Fourteen leads rise through a tube in the turning base of a robot. Something must close the tube's upper mouth against dust and spray.

Requirements:
- Tube bore 90 mm.
- Places in the bundle, as radius/angle from the tube's axis, are set by the clamps on either side:
  - 14 mm leads: 28/180°, 24/77°, 0
  - 11 mm leads: 14/126°, 14/180°, 14/234°
  - 7 mm leads: 23.5/108°, 24/47°, 12/77°, 21/153°, 21/207°, 12/283°
  - 12 mm hoses: 14.5/28°, 14.5/332°
- The loom arrives finished, with plugs larger than the leads.
- A nearby clamp takes the twist.
- Oil mist is slight; ozone from welding is likely.
- 100 a year.

Plugs can't pass holes that fit their leads, so the leads have to enter from the side. The seal is a disc with one hole per lead and slits that run out to the rim. Holes on the same angle share a slit, so eleven serve all fourteen.

The disc is 92 mm across for a 90 mm bore. Pushing it in squeezes the slits shut and makes the holes, cut to the leads' own diameters, grip them. EPDM stands ozone and stays elastic.

A thickness of 20 mm gives each lead a long contact and keeps the disc square in the tube. The narrowest webs between holes are 1.5 mm, which is enough because the tube supports the whole disc. The outline is the same through the thickness, so the seal is cut from sheet and needs no mould.

The part in build123d (millimetres):

```python
"""Harness seal. In the guard tube's mouth, it keeps dust and spray out of the base."""

import math
from collections import namedtuple
from build123d import *

CUT = Mode.SUBTRACT


def polar(r, angle):
    return r * math.cos(math.radians(angle)), r * math.sin(math.radians(angle))


def outline(plane, corners):
    """A closed outline; a third number rounds that corner."""
    face = Face(Wire.make_polygon([c[:2] for c in corners]))
    for x, y, r in (c for c in corners if len(c) > 2):
        face = face.fillet_2d(r, [face.vertices().sort_by_distance((x, y, 0))[0]])
    return plane * (face if face.normal_at().Z > 0 else -face)


def panel(plane, x0, x1, y0, y1, r=0):
    return outline(plane, [(x, y, r) if r else (x, y) for x, y in ((x0, y0), (x1, y0), (x1, y1), (x0, y1))])


def disc(d, hole=0):
    return Face(Wire.make_circle(d / 2), [Wire.make_circle(hole / 2)] if hole else [])


CLAMP_W = 20
GUARD_BORE = 90
POWER_WAYS = {"J1": (14, 28, 180), "J2": (14, 24, 77), "J3": (14, 0, 283), "J4": (11, 14, 126), "J5": (11, 14, 180), "J6": (11, 14, 234)}
ENCODER_WAYS = {"J1": (7, 23.5, 108), "J2": (7, 24, 47), "J3": (7, 12, 77), "J4": (7, 21, 153), "J5": (7, 21, 207), "J6": (7, 12, 283)}
HOSE_WAYS = [(12, 14.5, 28), (12, 14.5, 332)]
ALL_WAYS = [*POWER_WAYS.values(), *ENCODER_WAYS.values(), *HOSE_WAYS]
Insert = namedtuple("Insert", "d ways")
HARNESS_SEAL = Insert(GUARD_BORE + 2, ALL_WAYS)
SLIT = 0.15


def insert_face(insert):
    return disc(insert.d) - [Pos(*polar(r, angle)) * disc(d) for d, r, angle in insert.ways]


def insert_slits(insert):
    """The angle of each slit, and the radius at which it starts."""
    return {angle: r for _, r, angle in sorted(insert.ways, key=lambda w: -w[1])}


insert = HARNESS_SEAL

with BuildPart() as part:
    extrude(insert_face(insert), CLAMP_W)
    for angle, r in insert_slits(insert).items():
        extrude(panel(Plane.XY.rotated((0, 0, angle)), r, insert.d, -SLIT / 2, SLIT / 2), CLAMP_W, mode=CUT)

result = part.part
```
